Exercise meters need new cells now and then, so this one has a removable cover on its back. The opening in the flat back of the ABS case is 34 mm wide and 60 mm high; its centre is the datum. Behind it sits a holder with two AA cells, about 0.5 N in all, which may rest on the cover because the back faces partly downward. Two moulded bosses for 2.9 mm tapping screws lie on the vertical centre line, 37 mm above and below the datum. Heads of the case's own screws, 5.5 mm across, must stay free at 24 mm right, 43 mm up and at 30 mm right, 38 mm down. The cover may stand up to 3 mm proud of the back. Users open it with an ordinary screwdriver, and sweat can drip on the case. 30,000 a year.

With only 0.5 N behind it and 3 mm of height allowed, a flat plate does the job. It lies on the outside of the case, so the opening needs no rebate and the mould no slides. I make it in ABS like the case, injection moulded, 2 mm thick.

The plate is 40 x 84 mm. It overlaps the opening by 3 mm at each long side, which covers the gap against drips. At top and bottom it overlaps by 12 mm to reach the screws. Their 3.2 mm holes are 37 mm from the centre, which leaves 5 mm from each hole's centre to the end of the plate.

The corners have a 5 mm radius. At the upper right this leaves about 3 mm to the head of the case screw. The plate is the same either way up, so the user can't refit it wrongly.

CAD program (CadQuery, mm):

```python
"""Battery door."""

import cadquery as cq

SIDES = (-1, 1)
well_size = (34, 60)
door_t = 2
door_screws = [(0, k * 37) for k in SIDES]

w, h = well_size

result = (
    cq.Workplane("XY")
    .rect(w + 6, h + 24)
    .extrude(door_t)
    .edges("|Z")
    .fillet(5)
    .faces(">Z")
    .workplane(origin=(0, 0, door_t))
    .pushPoints(door_screws)
    .hole(3.2)
)
```
